- Takes the drive of a toy's clockwork and turns two eccentrics, one at each end, with their throws opposed.
- Datum: x from the middle between the side plates, which have 2.3 mm holes from x ±6 to ±6.5.
- Driving wheel: 50 teeth, module 0.4, profile shift −0.4, axis 11.6 mm away, face x 0.05 to 1.05. Tooth force 4.6 N, torque 7.4 N mm.
- A second wheel, 0.8 mm thick with a 2.4 mm bore, turns with this piece, its near face at x 2.5.
- Each eccentric seats at x ±6.7. Its bore is a 2.0 mm D, 2.4 mm deep, with the flat 0.7 mm from the axis and parallel to the throw. Both are alike; the second is turned end for end, with its flat on the same side.
- From x −0.8 to −5.8 a coiled spring leaves a radius of only 1.2 mm.
- Oiled, out of reach, about 3 turns a second.
- One per toy: 2,000 a year.

The centre distance fixes the pinion: 11.6 mm at module 0.4 leaves eight teeth. Their root circle is 2.52 mm. A separate pinion on a 2.25 mm shaft would have 0.13 mm of wall under its teeth, so pinion and shaft are one piece, turned from free-cutting bar and then hobbed. Lead in the steel is acceptable where nobody touches it.

The teeth run from x −0.3 to 2.5. Their end face is the stop for the second wheel, which is pressed over a lead-in onto a 2.41 mm knurled seat.

The journals are 2.25 mm, which gives 0.05 mm of play in the plates and passes the spring. At 7.4 N mm they see about 3 MPa of shear.

Each end steps down to 2.02 mm for 2.2 mm, a press fit in the eccentric. The step is the stop at x ±6.7. Flats milled 0.7 mm from the axis, on the same side at both ends, hold the two throws opposed.

The model, in FreeCAD:

```python
"""Crank shaft. One piece with its pinion. Each end has a shoulder and a flat, which set the eccentrics' places and keep their throws opposed. Drawn along z, which is the brief's x, from the same middle."""

from math import acos, cos, degrees, pi, radians, sin, tan
import FreeCAD as App
import Part
from FreeCAD import Vector

PLATE = 0.5
KNURL_BITE = 0.01  # a knurled seat is this much over its bore, so that only the ridges cut in
MODULE, SHIFT, BACKLASH, TOPPING = 0.4, 0.4, 0.04, 0.05  # topped, the pinion has tips 0.12 wide and a contact ratio of 1.25
CRANK_TEETH = 8
CASE_IN = 6
END_FLOAT = 0.1
PIVOT_PLAY = 0.05
CRANK_PINION_X = -0.3
SECOND_X = 2.5
CRANK_BEARING = 2.3
WHEEL_BORE = 2.4
WHEEL_SEAT = 1.6
CRANK_BORE, CRANK_FLAT, CRANK_SEAT, CRANK_TIGHT = 2, 0.7, 2.2, 0.02  # the eccentric's D-shaped bore, and how far and how tightly the shaft goes in


def polar(r, angle):
    return Vector(r * cos(radians(angle)), r * sin(radians(angle)), 0)


CASE_OUT = CASE_IN + PLATE
ECCENTRIC_X = CASE_OUT + 2 * END_FLOAT
CRANK_HALF = ECCENTRIC_X + CRANK_SEAT


def turned(profile):
    """A round piece from its half section (radius, z)."""
    points = [Vector(r, 0, z) for r, z in profile]
    face = Part.Face(Part.makePolygon(points + points[:1]))
    return face.revolve(Vector(0, 0, 0), Vector(0, 0, 1), 360)


def gear_radii(teeth, shift):
    return MODULE * (teeth / 2 + shift - 1.25), MODULE * (teeth / 2 + shift + 1) - TOPPING * (shift > 0)


def gear_outline(teeth, shift):
    """Involute teeth of 20 degrees, the first on +x."""
    pressure = radians(20)
    base, (root, tip) = MODULE * teeth / 2 * cos(pressure), gear_radii(teeth, shift)
    thick = (pi / 2 + 2 * shift * tan(pressure) - BACKLASH / MODULE) / teeth + tan(pressure) - pressure

    def half(r):
        roll = acos(min(base / r, 1))
        return degrees(thick - tan(roll) + roll)

    start = max(root, base)
    flank = (start, (start + tip) / 2, tip)
    edges = []
    for k in range(teeth):
        at, following = 360 * k / teeth, 360 * (k + 1) / teeth
        rising = [polar(r, at - half(r)) for r in flank]
        falling = [polar(r, at + half(r)) for r in reversed(flank)]
        if start > root:
            edges.append(Part.LineSegment(polar(root, at - half(root)), rising[0]))
        edges.append(Part.Arc(*rising))
        edges.append(Part.Arc(rising[-1], polar(tip, at), falling[0]))
        edges.append(Part.Arc(*falling))
        if start > root:
            edges.append(Part.LineSegment(falling[-1], polar(root, at + half(root))))
        edges.append(Part.Arc(polar(root, at + half(root)), polar(root, (at + following) / 2), polar(root, following - half(root))))
    return Part.Face(Part.Wire([e.toShape() for e in edges]))


def pinion_shaft(profile, teeth, start, end):
    """A turned shaft with a pinion around it."""
    outline = gear_outline(teeth, SHIFT)
    outline.translate(Vector(0, 0, start))
    pinion = outline.extrude(Vector(0, 0, end - start))
    return turned(profile).fuse(pinion).removeSplitter()


def pinion_steps(end, shaft):
    """Part of a half section: the knurled seat with a lead-in on which a wheel is pressed up to the pinion."""
    seat = (WHEEL_BORE + KNURL_BITE) / 2
    return [(shaft / 2, end), (seat, end), (seat, end + WHEEL_SEAT), (shaft / 2, end + WHEEL_SEAT + 0.4)]


def with_ends(middle, end):
    """The half section of a shaft from its middle steps and its upper end, which the lower one repeats."""
    return [(r, -z) for r, z in end[::-1]] + middle + end


def crank_profile():
    journal, seat = CRANK_BEARING - PIVOT_PLAY, (CRANK_BORE + CRANK_TIGHT) / 2
    end = [(journal / 2, ECCENTRIC_X), (seat, ECCENTRIC_X), (seat, CRANK_HALF - 0.4), (seat - 0.2, CRANK_HALF), (0, CRANK_HALF)]
    return with_ends(pinion_steps(SECOND_X, journal), end)


part = pinion_shaft(crank_profile(), CRANK_TEETH, CRANK_PINION_X, SECOND_X)
for s in (1, -1):
    corner = Vector(-CRANK_BORE, CRANK_FLAT, s * CRANK_HALF - CRANK_SEAT)
    part = part.cut(Part.makeBox(2 * CRANK_BORE, CRANK_BORE, 2 * CRANK_SEAT, corner))

result = part.removeSplitter()
Part.show(result)
```
